- Clamps the zero setting of a hand-held gauge. The user tightens and slackens it with finger and thumb, without tools.
- It presses on a steel shoe, which bridges from the case to the turning bezel.
- Datum: the case's outer surface, measured along the screw's axis. The shoe lies from 2.8 to 3.6 mm outside it and has a 3.2 mm hole.
- The zinc case has an M3 x 0.5 thread, 7.0 mm deep. The gear space lies beyond, and nothing may enter it.
- The shoe must stay centred on the screw until it is three turns slack.
- Fingers give an estimated 0.15 N·m at most. On M3 that is up to 250 N of pull (150 / (0.2 x 3)).
- It is handled often, in talc and rubber dust.
- One per gauge, 8,000 gauges a year.

Fingers alone must clamp the bezel, so the head is 9 mm across and 4 mm high, with 28 straight grooves for grip.

I turn it from straight-knurled brass C360 rod, so the grooves need no separate operation. It is chromed against handling, with the thread masked.

Under the head is a plain 3.0 mm shank, 2.3 mm long. The shoe takes up 0.8 mm of it. The other 1.5 mm equals three turns of the 0.5 mm pitch, so the shoe still sits on plain shank when the screw is that slack.

A relief 1 mm long and 2.3 mm in diameter gives the threading tool its run-out. It is the weakest section, at 250 / 4.15 = 60 N/mm² in tension, which is low for brass.

The screw is 9 mm long under the head, reaches 5.4 mm into the case, where it has about ten threads, and ends 1.6 mm short of the gear space.

CAD program (CadQuery, mm):

```python
"""Lock screw. z = 0 is the underside of the head, 3.6 mm outside the case's surface when clamped; +z points away from the case."""

import cadquery as cq

EDGE, KNURL_DEPTH = 0.3, 0.3
RELIEF_W, RELIEF_DROP = 1, 0.7  # a thread's relief, and how far it is under the diameter
LOCK_HEAD_D = 9
LOCK_HEAD_H = 4
LOCK_RIBS = 28
LOCK_THREAD, LOCK_L, LOCK_SHANK_L = 3, 9, 2.3  # the plain shank centres the shoe


def knurl(d, ribs, low, high, depth=KNURL_DEPTH):
    """The grooves of a straight knurl."""
    return (
        cq.Workplane("XY", origin=(0, 0, low))
        .polarArray(d / 2, 180 / ribs, 360, ribs)
        .polygon(4, 2 * depth)
        .extrude(high - low)
    )


relief_d, thread_top = LOCK_THREAD - RELIEF_DROP, -LOCK_SHANK_L - RELIEF_W
thread_r, relief_r, head_r = LOCK_THREAD / 2, relief_d / 2, LOCK_HEAD_D / 2

screw = (
    cq.Workplane("XZ")
    .polyline([
        (0, -LOCK_L),
        (thread_r - EDGE, -LOCK_L),
        (thread_r, -LOCK_L + EDGE),
        (thread_r, thread_top),
        (relief_r, thread_top),
        (relief_r, -LOCK_SHANK_L),
        (thread_r, -LOCK_SHANK_L),
        (thread_r, 0),
        (head_r - EDGE, 0),
        (head_r, EDGE),
        (head_r, LOCK_HEAD_H - EDGE),
        (head_r - EDGE, LOCK_HEAD_H),
        (0, LOCK_HEAD_H),
    ])
    .close()
    .revolve(360, (0, 0, 0), (0, 1, 0))
    .cut(knurl(LOCK_HEAD_D, LOCK_RIBS, 0, LOCK_HEAD_H))
)

result = screw
```
